Design the piece that ties a toothed belt to the carriage of a linear axis. One design serves all four axes of a dispensing gantry, so 800 a year.

Take the carriage's underside as datum. The belt is 15 mm wide with 3 mm pitch (3GT), stands on edge and has its centre 13 mm below. The channel floor is 26 mm below. The carriage has two clearance holes for M3, 16 mm apart along the travel and 5.25 mm behind the belt's toothed side.

A steel plate presses on the belt's back over six teeth; a guide block leaves no room for more. Its two M3 threads lie 3.7 and 22.3 mm below the datum. A 1 mm flag and the screw heads sit on the anchor's rear, and the belt's return run is 17 mm behind the toothed side.

Peak belt force is 480 N, in both directions. The belt is endless and gets clamped at the bench, before the carriage goes on.

Friction alone would creep under a reversing 480 N, so the belt sits in teeth. Eight grooves at 3 mm pitch are milled down the face, and the clamp plate keeps the belt in six of them, at 80 N a tooth. The two clamp holes pass just above and below the 15 mm belt, so an endless belt needs no cut.

The body is 26 mm long and 10.5 mm thick. With flag and screw heads it takes 14.5 of the 17 mm to the return run. A narrower tongue carries the lower screw and ends 0.6 mm above the channel floor.

Two M3 threads in the top edge let the carriage's screws draw the anchor up from above. The belt pulls 13 mm below that joint, which loads the worse screw with about 480 × 13 × 21 / (21² + 5²) = 280 N, little for an M3.

It is milled from 6061 plate in two set-ups, and the top edge is drilled in a jig.

The part in build123d (millimetres):

```python
"""Belt anchor. z points up, with the carriage's underside at z = 32; the toothed face is at y = 0."""

from build123d import *

Y = Vector(0, 1, 0)
Z = Vector(0, 0, 1)
BOTH = (-1, 1)
CUT = Mode.SUBTRACT
PITCH = {3: 0.5, 4: 0.7, 5: 0.8, 6: 1, 8: 1.25}
TAP_DRILL = {3: 2.5, 4: 3.3, 5: 4.2, 6: 5, 8: 6.8}
CLEARANCE = {3: 3.4, 4: 4.5, 5: 5.5, 6: 6.6, 8: 9}
COUNTERBORE = {3: 6.5, 4: 7.5, 5: 9.5, 6: 11, 8: 14}
CARRIAGE_Z = 32
BELT_PITCH = 3
ANCHOR_L = 26
ANCHOR_W = 10.5
ANCHOR_BOTTOM = 11
ANCHOR_SCREW = 8
CLAMP_SCREWS_Z = (9.7, 28.3)
TONGUE_W, TONGUE_Z = 10, 6.6
ANCHOR_TEETH = [(k + 0.5) * BELT_PITCH for k in range(-4, 4)]


def facing(at, way, x=None):
    """A place at a point, with its z along a direction."""
    return Plane(origin=at, x_dir=x, z_dir=way).location


def boss(points, way, d, length, mode=Mode.ADD):
    with Locations(*[facing(p, way) for p in points]):
        Cylinder(d / 2, length, align=(Align.CENTER, Align.CENTER, Align.MIN), mode=mode)


def drilled(points, way, d, depth):
    boss(points, way, d, depth, CUT)


def tapped(points, way, m, depth, through=False):
    """Threaded holes; a blind one is drilled three pitches deeper."""
    drilled(points, way, m, depth)
    if not through:
        drilled(points, way, TAP_DRILL[m], depth + 3 * PITCH[m])


def cleared(points, way, m, depth, counterbore=0):
    drilled(points, way, CLEARANCE[m], depth)
    if counterbore:
        drilled(points, way, COUNTERBORE[m], counterbore)


def pad(plane, points, size, r, amount, mode=Mode.ADD):
    """Rectangles with round corners, extruded from a plane; with CUT they are pockets and windows."""
    with BuildSketch(plane) as outline:
        with Locations(*points):
            if 2 * r >= min(size):
                SlotOverall(max(size), min(size), rotation=90 * (size[1] > size[0]))
            else:
                RectangleRounded(*size, r)
    extrude(outline.sketch, amount, dir=plane.z_dir, mode=mode)


def prism(plane, points, amount, r=0, mode=Mode.ADD):
    with BuildSketch(plane) as outline:
        Polygon(*points, align=None)
        if r:
            fillet(outline.vertices(), r)
    extrude(outline.sketch, amount, dir=plane.z_dir, mode=mode)


half = [(TONGUE_W / 2, TONGUE_Z), (TONGUE_W / 2 + 3, ANCHOR_BOTTOM), (ANCHOR_L / 2, ANCHOR_BOTTOM), (ANCHOR_L / 2, CARRIAGE_Z)]
with BuildPart() as anchor:
    prism(Plane.XZ, half + [(-x, z) for x, z in half[::-1]], ANCHOR_W)
    fillet(anchor.edges().filter_by(Axis.Y).filter_by_position(Axis.X, -TONGUE_W, TONGUE_W), 3.5)
    pad(Plane.XY, [(x, 0) for x in ANCHOR_TEETH], (2, 2.5), 1, CARRIAGE_Z, CUT)  # eight 3GT teeth
    tapped([(side * ANCHOR_SCREW, -ANCHOR_W / 2, CARRIAGE_Z) for side in BOTH], -Z, 3, 7)
    cleared([(0, 0, z) for z in CLAMP_SCREWS_Z], -Y, 3, ANCHOR_W)

result = anchor.part
```
